In a microplate reader the sample plate, 128 mm wide, moves 54 mm to each side in a dark chamber kept at 40 °C. This part lies below, warms it and catches what is spilled.

Datum: the centre of four supports, at the height of their tops.

- Supports for M3 screws: 35 mm to each side, 78 mm ahead and behind.
- A foil heater, 96 x 146 mm and 30 W, is glued underneath.
- A measuring beam comes down 22 mm behind the centre, to a detector below. A silica pane, 16 x 1 mm, must close its way through.
- The plate's carriage passes over the whole part. Its underside is 8.5 mm above the datum, and pieces hang from it 79 mm to either side.
- The chamber's front wall is 95 mm ahead.
- A spill of 35 ml must be held, away from the detector.
- Stray light must be low.
- 1,000 are needed a year.

A 35 ml spill has to stay in a tray that also conducts heat and lets one beam through. I mill it from one piece of aluminium 6061-T6 and anodise it black against stray light.

The plate is 130 x 170 x 5 mm. It passes between the carriage's hanging pieces with 14 mm to spare on each side. With 5 mm of metal and low screw heads it also stays under the carriage.

The recess is 122 x 142 x 2.5 mm. That is 43 ml, or 42 ml after its round corners and the island for the beam. Its 2.5 mm floor spreads the foil's heat. At the ends of its travel the sample plate reaches 57 mm past the recess, and a spill there is missed.

The four screws stand in the 14 mm end rims, outside the wet area. The beam's 12 mm hole goes through an island, 21 mm across and as high as the rim. The pane lies flush in its top.

The model, in OpenSCAD:

```openscad
// Heated pan. The lower heated plate. It catches spills; the only opening within its recess is raised, and closed by a pane.
// The origin lies 55 mm behind the centre of the four supports, at the height of their tops; y points to the rear.

$fn = 96;

eps = 0.01;
CLEAR_3 = 3.4;
GLUE = 0.1;
HEATER_SIZE = [230, 170];
HEATER_Y = -55;
PAN_W = 130;
PAN_T = 5;
PAN_DEPTH = 2.5;
PAN_RIMS = [4, 14];  // holds 42 ml, two plates' filling
PAN_HOLES = [for (x = [-35, 35], y = [-78, 78]) [x, HEATER_Y + y]];
PANE_D = 16;
PANE_T = 1;
PANE_HOLE = 12;
AXIS_Y = -65;
ABS_Y = 32;

length = HEATER_SIZE[1];
beam = [0, AXIS_Y + ABS_Y];

// A block with rounded upright edges, centred on the origin in x and y.
module block(size, r) {
    linear_extrude(size[2])
        offset(r)
            square([size[0] - 2 * r, size[1] - 2 * r], center = true);
}

// A hole from the pan's top down.
module hole(d, depth, point) {
    translate([point[0], point[1], PAN_T - depth])
        cylinder(d = d, h = depth + eps);
}

difference() {
    union() {
        translate([0, HEATER_Y, 0])
            difference() {
                block([PAN_W, length, PAN_T], 5);
                translate([0, 0, PAN_T - PAN_DEPTH])
                    block([PAN_W - 2 * PAN_RIMS[0], length - 2 * PAN_RIMS[1], PAN_DEPTH + eps], 9);
            }
        translate(beam)
            cylinder(d = PANE_D + 5, h = PAN_T);
    }
    hole(PANE_HOLE, PAN_T + eps, beam);
    hole(PANE_D + GLUE, PANE_T, beam);
    for (p = PAN_HOLES)
        hole(CLEAR_3, PAN_T + eps, p);
}
```
